Design the housing that brings a robot's thirteen leads from its rear connector panel into its cast base. The datum is the centre of the opening in the base's flat rear face: 64 mm across, with four M6 threads 76 mm apart sideways and 64 mm in height. A 78 mm rubber membrane stands 0.6 mm proud round that opening and must be pressed flat. The panel, 200 x 160 mm, lies parallel to the face, 180 mm behind it and centred 20 mm higher. Its gasket, 2 mm thick when pressed, needs a continuous rim, and its six M4 screws stand at the corners of a 182 x 142 mm rectangle and midway along its long sides. The floor is 63 mm below the datum. Loads are the pull of hand-fitted plugs, in dust and splashes (IP54). Yearly need: 300.

Thirteen leads have to spread from a 64 mm hole to a panel of 200 x 160 mm, so the shape is a wide box on a narrower duct. At 300 a year, one A356 sand casting makes both, with no joint to seal between them. Walls are about 5 mm, enough for plug forces, and 9 mm under the duct.

The duct's end is thicker, 8 mm under the screw heads, because it clamps the membrane. Its four screws go in from inside: the duct is still about 106 mm wide at its end, so a long key passes straight through the open rear. Their holes lie outside the membrane, so the screws go in with sealant on the threads and under the heads; dry, they would let splashes creep from the seam into the box. The underside clears the floor by 3 mm. At the rim, six bosses, about 14 mm across, give the M4 threads 10 mm of depth. Only the two end faces and the 64 mm window are milled; one face presses the membrane, the other seats the gasket. The outer sides narrow towards the front with 1.2° of draft, so the pattern draws out to the rear.

CAD program (build123d, mm):

```python
"""Connector box. The origin is on the floor under the middle of the base, x to the rear and z up; the brief's datum is at (180, 0, 63)."""

from functools import cache
from typing import NamedTuple
from build123d import *

STOCK, DRAFT = 2.5, 1.2  # on castings
PITCH = {3: 0.5, 4: 0.7, 5: 0.8, 6: 1, 8: 1.25, 10: 1.5, 12: 1.75}
CLEARANCE = {3: 3.4, 4: 4.5, 5: 5.5, 6: 6.6, 8: 9, 10: 11, 12: 13.5}
REAR = (1, 0, 0)
FRONT = (-1, 0, 0)


def corners(across, high, centre=(0, 0)):
    return [(centre[0] + i * across / 2, centre[1] + j * high / 2) for i, j in ((1, 1), (-1, 1), (-1, -1), (1, -1))]


def in_space(spot, out, level):
    """A spot (x, y), (x, z) or (y, z) on the face that looks along out."""
    point = list(spot)
    point.insert([abs(c) for c in out].index(1), level)
    return Vector(point)


class Holes(NamedTuple):
    """Like holes in one face. kind: drilled, tapped, tapped through, reamed, bored, milled, faced, groove or lead-in."""
    kind: str
    d: float
    depth: float
    out: tuple  # the way the face looks
    level: float  # the face's coordinate along that axis
    spots: list = [(0, 0)]
    lead: float = 0  # lead-in chamfer
    pitch: float = 0  # of a fine thread
    frame: Location = Location()  # of a slanted face
    wide: float = 0  # of a ring groove, whose d is its middle

    def way(self):
        return (Rot(*self.frame.orientation) * Pos(*self.out)).position

    def mouths(self, lift=0):
        return [(self.frame * Pos(in_space(s, self.out, self.level))).position + self.way() * lift for s in self.spots]

    def places(self, lift=0):
        return [Plane(p, z_dir=self.way()).location for p in self.mouths(lift)]

    def thread(self):
        """Pitch, tap drill and the depth to drill."""
        pitch = self.pitch or PITCH[self.d]
        return pitch, round(self.d - pitch + 0.001, 1) if self.d != 12 or self.pitch else 10.2, self.depth + 3 * pitch


def faced(d, out, level, spots=((0, 0),), stock=STOCK + 1):
    """A round face, cut down to level."""
    return Holes("faced", d, stock, out, level + stock * sum(out), list(spots))


DUCT_X, DUCT_Z, DUCT_WIDE, DUCT_HIGH, DUCT_BORE = 180, 63, 120, 114, 64
DUCT_SCREWS = corners(76, 64, (0, DUCT_Z))
BOX_FRONT, BOX_REAR, BOX_WIDE, BOX_HIGH, BOX_Z, BOX_WALL, DUCT_END = 278, 358, 200, 160, 83, 5, 8
PANEL_SCREWS = corners(BOX_WIDE - 18, BOX_HIGH - 18, (0, BOX_Z)) + [(0, BOX_Z + s * (BOX_HIGH / 2 - 9)) for s in (1, -1)]
BOX_END_FACE = faced(180, FRONT, DUCT_X, [(0, DUCT_Z)])
BOX_WINDOW = Holes("milled", DUCT_BORE, DUCT_END + 1, FRONT, DUCT_X, [(0, DUCT_Z)])
BOX_END_HOLES = Holes("drilled", CLEARANCE[6], DUCT_END + 1, FRONT, DUCT_X, DUCT_SCREWS)
BOX_END_SPOTS = Holes("drilled", 13, 1, REAR, DUCT_X + DUCT_END + 1, DUCT_SCREWS)
BOX_RIM = faced(270, REAR, BOX_REAR, [(0, BOX_Z)])
BOX_TAPS = Holes("tapped", 4, 10, REAR, BOX_REAR, PANEL_SCREWS)


def machine(*features):
    """Cuts holes, bores and faces into the part that is being built."""
    cutters = []
    for holes in features:
        r = holes.d / 2
        profile = [(0, 0), *([(r + holes.lead, 0), (r, -holes.lead)] if holes.lead else [(r, 0)]), (r, -holes.depth)]
        if holes.kind == "tapped":
            _, core, drilled = holes.thread()
            profile += [(core / 2, -holes.depth), (core / 2, -drilled)]
        profile = corners(holes.wide, holes.depth, (r, -holes.depth / 2)) if holes.kind == "groove" else list(dict.fromkeys([*profile, (0, profile[-1][1])]))
        cutter = Solid.revolve(Face(Wire.make_polygon([(x, 0, z) for x, z in profile])), 360, Axis.Z)
        cutters += [cutter.moved(place) for place in holes.places()]
    add(cutters, mode=Mode.SUBTRACT)


def drafted(sketch, out, start, end, edge=0, draft=DRAFT, mode=Mode.ADD):
    """Draws a sketch along an axis from start to end; it narrows by the draft, and its far edge is rounded."""
    plane = {0: Plane.YZ.offset(start), 1: Plane.XZ.offset(-start), 2: Plane.XY.offset(start)}[[abs(c) for c in out].index(1)]
    solids, way = [], (0, 0, abs(end - start))
    for face in sketch.faces():
        face = face if face.normal_at().Z > 0 else -face
        solid = Solid.extrude_taper(face, way, draft) if draft else Solid.extrude(face, way)
        if edge:
            solid = solid.fillet(edge, max(solid.faces(), key=lambda f: abs(f.center().Z)).edges())
        solids.append(plane * (solid if solid.center().Z * sum(plane.z_dir) * (end - start) > 0 else solid.mirror(Plane.XY)))
    if mode != Mode.PRIVATE:
        add(solids, mode=mode)
    return solids[0]


def rounded(points, radius):
    """A polygon with rounded corners; radius is one number, or one for each corner."""
    with BuildSketch(mode=Mode.PRIVATE) as sketch:
        with BuildLine():
            Polyline(*points, close=True)
        make_face()
        for point, r in zip(points, radius if isinstance(radius, tuple) else [radius] * len(points)):
            if r:
                fillet(sketch.vertices().sort_by_distance((*point, 0))[0], r)
    return sketch.sketch_local


def pad(wide, high, radius, centre=(0, 0)):
    return rounded(corners(wide, high, centre), radius)


def discs(radius, *centres):
    with BuildSketch(mode=Mode.PRIVATE) as sketch:
        with Locations(*(centres or [(0, 0)])):
            Circle(radius)
    return sketch.sketch_local


@cache
def connector_box_pattern():
    with BuildPart() as box:
        drafted(pad(BOX_WIDE, BOX_HIGH, 7, (0, BOX_Z)), REAR, BOX_REAR + STOCK, BOX_FRONT, 4)
        drafted(pad(DUCT_WIDE, DUCT_HIGH, 14, (0, DUCT_Z)), REAR, BOX_FRONT + 4, DUCT_X - STOCK)
        fillet(edges(Select.NEW), 2)
    return box.part


@cache
def connector_box_core():
    with BuildPart() as core:
        drafted(pad(BOX_WIDE - 2 * BOX_WALL, BOX_HIGH - 2 * BOX_WALL, 6, (0, BOX_Z)), REAR, BOX_REAR + STOCK, BOX_FRONT + BOX_WALL, 3)
        drafted(discs(8.5, *PANEL_SCREWS), REAR, BOX_FRONT, BOX_REAR + STOCK, draft=DRAFT, mode=Mode.SUBTRACT)
        drafted(pad(DUCT_WIDE - 2 * BOX_WALL, DUCT_HIGH - 2 * BOX_WALL - 4, 10, (0, DUCT_Z + 2)), REAR, BOX_FRONT + BOX_WALL + 4, DUCT_X + DUCT_END + 1, 3)
    return core.part


with BuildPart() as box:
    add(connector_box_pattern())
    add(connector_box_core(), mode=Mode.SUBTRACT)
    machine(BOX_END_FACE, BOX_WINDOW, BOX_END_HOLES, BOX_END_SPOTS, BOX_RIM, BOX_TAPS)

result = box.part
```
